Three chip LEDs, less than 1 mm tall, shine upward from a circuit board, and this part brings their light to three 2.1 mm holes in an upright metal plate, without mixing them up. With the board's front edge as y = 0 and its top as z = 0, the LEDs lie in line at y = 7, 12 and 17, and the holes are at z = 5, 8 and 11 in the plate, whose outer face is at y = -1.9. Two 1.25 mm holes through the 1.57 mm board, at y = 9.5 and 14.5 on the same line, are free for holding it, with 2.67 mm of room underneath; a cover from y = 2 back leaves 1.67 mm of width at its top, z = 12.05. It works at 0 to 55 °C, and 200,000 are needed a year.

The nearest LED feeds the lowest hole and the farthest the highest, so three bent rods nest in one plane without crossing. That plane is also the mould's parting plane: round rods need no draft, and no slides are needed. The material is clear polycarbonate in a polished tool.

The rods are 1.5 mm thick, which passes under the cover, and begin 1.1 mm over the board, just clear of the LEDs. They turn on a 2.5 mm centre-line radius. In front of the cover they thicken to 1.6 mm and end 0.7 mm outside the plate, with 0.25 mm of air around them in the holes.

Two tie bars of 1.1 mm join the rods, one low over the board and one upright near the front. They are thinner than the rods to limit the light that leaks across. The gate sits on the tip of the rear peg, away from the optical ends, and staking melts its mark into the head. Two 1.1 mm pegs go through the board and are heat-staked to heads 1.9 mm wide.

The part in CadQuery (millimetres):

```python
"""Light pipe. Three bent rods on two tie bars, each rod from an LED to a lamp hole."""

import cadquery as cq

BOARD_T = 1.57
FACE_Y = -1.9
LAMP_Z = (5, 8, 11)
LED_Y = (7, 12, 17)
ROD_D, ROD_BEND, ROD_FOOT, TIE_D, TIE_Z = 1.5, 2.5, 1.1, 1.1, 2
LENS_D, LENS_Y = 1.6, FACE_Y - 0.7
HOOD_Y = (2, 21.7)
PIPE_PEG, PIPE_PEGS = 1.1, [(0, 9.5), (0, 14.5)]
PEG_HEAD = (1.75, 0.5)


def make_peg(d, staked):
    """A peg through the board, with its staked head or with the straight end that gives it."""
    wide, high = PEG_HEAD
    end_d, end_h = (wide * d, high * d) if staked else (d, wide ** 2 * high * d)
    return (
        cq.Workplane("XY")
        .circle(d / 2)
        .extrude(-BOARD_T)
        .faces("<Z")
        .workplane()
        .circle(end_d / 2)
        .extrude(end_h)
        .faces("<Z")
        .edges()
        .chamfer(0.15)
    )


staked = True

pipe = cq.Workplane("XY")
for y, z in zip(LED_Y, LAMP_Z):
    path = (
        cq.Workplane("YZ")
        .moveTo(y, ROD_FOOT)
        .lineTo(y, z - ROD_BEND)
        .tangentArcPoint((y - ROD_BEND, z), relative=False)
        .lineTo(0, z)
    )
    rod = cq.Workplane("XY", origin=(0, y, ROD_FOOT)).circle(ROD_D / 2).sweep(path)
    lens = (
        cq.Workplane("XZ", origin=(0, LENS_Y, z))
        .circle(LENS_D / 2)
        .extrude(-(HOOD_Y[0] - 0.5 - LENS_Y))
        .faces("<Y")
        .edges()
        .chamfer(0.3)
    )
    pipe = pipe.union(rod).union(lens)

pipe = pipe.union(
    cq.Workplane("XZ", origin=(0, LED_Y[0], TIE_Z))
    .circle(TIE_D / 2)
    .extrude(-(LED_Y[-1] - LED_Y[0]))
)
pipe = pipe.union(
    cq.Workplane("XY", origin=(0, HOOD_Y[0] + 1, LAMP_Z[0]))
    .circle(TIE_D / 2)
    .extrude(LAMP_Z[-1] - LAMP_Z[0])
)
for x, y in PIPE_PEGS:
    post = cq.Workplane("XY").circle(ROD_D / 2).extrude(TIE_Z + ROD_D / 2)
    pipe = pipe.union(post.union(make_peg(PIPE_PEG, staked)).translate((x, y, 0)))

result = pipe
```
